- A light sensor looks across a checkweigher's belt and tells when a carton has run on. Design what holds it.
- It must stand on the fixed draught shield at the infeed end, as anything that touches the weighed conveyor spoils the reading.
- Datums: the shield's outer face and the belt's top. The shield has two M5 nuts, one above the other, 100 and 128 mm below the belt's top. The shield itself ends 85 mm below it.
- The beam belongs 20.5 mm inward of the shield's outer face and 4 mm above the belt. It should be possible to raise it by up to 10 mm.
- The sensor lies on its side, with the beam 5.4 mm above its seat. It has two holes for M3 screws, 25.4 mm apart, centred on the beam.
- The conveyor's side is 20 mm from the nuts' line, toward the belt. Keep 3 mm clear.
- Load: a 13 g sensor; allow 20 N from a cleaning cloth.
- 200 a year.

The sensor has to sit inside the shield's line but be held from outside it, so the bracket climbs the outer face and bends inward over the top. It is one angle of 3 mm 304 stainless, 30 mm wide, laser cut and bent once.

- **Seat:** the arm's top is 1.4 mm below the belt's top, which puts the beam 4 mm above the belt. The arm reaches 41 mm inward of the shield's face, past both sensor holes. These are tapped M3 in the 3 mm sheet, six turns of thread, so no loose nuts are needed. Both are drilled and tapped after bending: the nearer one ends 3.3 mm from the bend, where a hole cut in the flat would be pulled oval.
- **Height setting:** the two M5 screws sit at the upper ends of upright slots, so the bracket can rise 10 mm.
- **Width:** 30 mm leaves 5 mm to the weighed conveyor's side.
- **Stiffness:** 20 N at the seat, 108.6 mm above the upper screw when fully raised, makes 2170 N mm. Beside the slot, 24.5 x 3 mm of metal is left (37 mm³), so the stress is about 59 N/mm² and the bracket springs back.

The part in CadQuery (millimetres):

```python
"""Entry bracket. It stands on the infeed shield, clear of all that is weighed. The shield's face lies on x = 0, the sensor's seat on z = 0."""

import cadquery as cq

BOTH = (-1, 1)
LINE_Z = 780  # top of the belt, above the floor
CLEAR = {3: 3.4, 4: 4.5, 5: 5.5, 6: 6.6, 8: 9, 16: 17}
RIVET_NUT = {5: (7, 10, 1, 5.6, 1.3, 5.5), 8: (11, 16, 1.5, 9, 1.9, 8)}  # hole, head, head height, neck's bore, collar, thread
SEAT_5 = RIVET_NUT[5][2]
STAND_W = 625
END_SHIELD_T = 1
END_SHIELD_X = STAND_W / 2 + SEAT_5 + END_SHIELD_T  # outer face
EYE_BODY = (31, 20, 10.8)
EYE_HOLES = 25.4
EYE_ARM_T = 3
ENTRY_X = 294
ENTRY_BEAM = 4
ENTRY_ARM_W, ENTRY_ARM_L, ENTRY_SCREW_ZS, ENTRY_SLOT = 30, 44, (652, 680), 10
ENTRY_Z = LINE_Z + ENTRY_BEAM - EYE_BODY[2] / 2

ARM_END_X = EYE_ARM_T - ENTRY_ARM_L
ARM_END_Z = ENTRY_SCREW_ZS[0] - ENTRY_Z - 2 * ENTRY_SLOT

bracket = (
    cq.Workplane("XZ")
    .polyline([
        (EYE_ARM_T, ARM_END_Z),
        (EYE_ARM_T, 0),
        (ARM_END_X, 0),
        (ARM_END_X, -EYE_ARM_T),
        (0, -EYE_ARM_T),
        (0, ARM_END_Z),
    ])
    .close()
    .extrude(ENTRY_ARM_W / 2, both=True)
    # the bend, inside and outside
    .edges(cq.selectors.NearestToPointSelector((0, 0, -EYE_ARM_T)))
    .fillet(EYE_ARM_T)
    .edges(cq.selectors.NearestToPointSelector((EYE_ARM_T, 0, 0)))
    .fillet(2 * EYE_ARM_T)
)

bracket = (
    bracket.copyWorkplane(cq.Workplane("YZ"))  # the beam can be raised
    .pushPoints([(0, z - ENTRY_Z - ENTRY_SLOT / 2) for z in ENTRY_SCREW_ZS])
    .slot2D(ENTRY_SLOT + CLEAR[5], CLEAR[5], 90)
    .cutBlind(EYE_ARM_T)
)

bracket = (
    bracket.copyWorkplane(cq.Workplane("XY"))
    .pushPoints([(ENTRY_X - END_SHIELD_X + s * EYE_HOLES / 2, 0) for s in BOTH])
    .hole(3, EYE_ARM_T)  # M3
)

result = bracket
```
